This part links the lever of a swing-top bottle to its stopper and pulls the stopper down on the mouth. Measure from the axis on which it swings in the lever's two eyes.

- Eyes: bent from 3 mm wire, 4.5 mm inside; the pull is taken 22.9 mm either side of the middle. The lever is 52 mm wide over its arms.
- Stopper: its cross hole runs 48.6 mm above that axis. The hole is 3.3 mm across over the middle 12 mm and flares to 4.2 mm at its mouths. The head is 25 mm wide there and 27 mm at its top, and the hole passes straight stock only.
- Neck: about 32 mm across between the eyes.

The stopper is pulled with up to 285 N at the middle, shared by both eyes. The part must swing freely in them, must not work out under load, and goes in by hand. Hot washing every day; 200,000 a year.

The stopper's hole settles the stock: 3 mm wire turns freely in 3.3 mm. Bending at the middle of the top bar then settles the temper. Half of 285 N at 22.9 mm, less the seat's reaction about 3 mm out, gives 142.5 × 19.9 / 2.65 = 1,070 MPa. I take stainless spring steel 301 drawn to 1,600 MPa; 2.5 mm wire would reach 1,850 MPa.

Since the stopper passes no bend, one leg is formed first, the stopper slid on, and the second leg bent afterwards. The bar is straight for 30 mm, so a stopper pushed to one side bares about 5 mm for the former.

From the bar the legs spread to 60 mm overall, which takes them round the lever's arms, and turn in again to the hooks. The hooks rise 8 degrees towards their tips, so the pull draws them further into the eyes. The tips end 37 mm apart, clear of the neck.

The model, in FreeCAD:

```python
"""Bail."""

from math import cos, hypot, radians, sin, tan
import FreeCAD as App
import Part
from FreeCAD import Vector

pivot_z = 278.5
wire_d = 3
eye_x, eye_drop, eye_r = 24.5, 17.5, 3.75
eye_twist = 25
hook_play = 0.15
crown_x, hook_y = eye_x - eye_r * sin(radians(eye_twist)), eye_r * (2 - cos(radians(eye_twist)))
crank_drop = eye_drop - eye_r + wire_d + hook_play
hook_z = pivot_z - crank_drop
bar_z, bar_x, bar_r = 310, 18.9, 5
belly_x, belly_h, belly_r = 28.8, 11, 20
hook_x, hook_r, hook_tip_x, hook_rise = 26.8, 4.5, 18.5, 8
bail_h = hypot(hook_y, bar_z - hook_z)


def bail_path():
    """Hook, leg, top bar, leg, hook. The hooks turn up at their tips, and the pull draws them further into the eyes."""
    hook = [(x, (crown_x - x) * tan(radians(hook_rise))) for x in (hook_tip_x, hook_x)]
    half, radii = [*hook, (belly_x, belly_h), (bar_x, bail_h)], [hook_r, belly_r, bar_r]
    points = [Vector(x, 0, z) for x, z in half + [(-x, z) for x, z in half[::-1]]]

    edges, last = [], points[0]
    for before, corner, after, r in zip(points, points[1:], points[2:], radii + radii[::-1]):
        back, ahead = (before - corner).normalize(), (after - corner).normalize()
        half_angle = back.getAngle(ahead) / 2
        setback = r / tan(half_angle)
        start, end = corner + back * setback, corner + ahead * setback
        middle = corner + (back + ahead).normalize() * (r / sin(half_angle) - r)
        edges += [Part.makeLine(last, start), Part.Arc(start, middle, end).toShape()]
        last = end
    edges.append(Part.makeLine(last, points[-1]))
    return Part.Wire(edges)


path = bail_path()
first = path.Edges[0]
tip = Part.makeCircle(wire_d / 2, first.valueAt(first.FirstParameter), first.tangentAt(first.FirstParameter))

result = path.makePipeShell([Part.Wire([tip])], True, False)
Part.show(result)
```
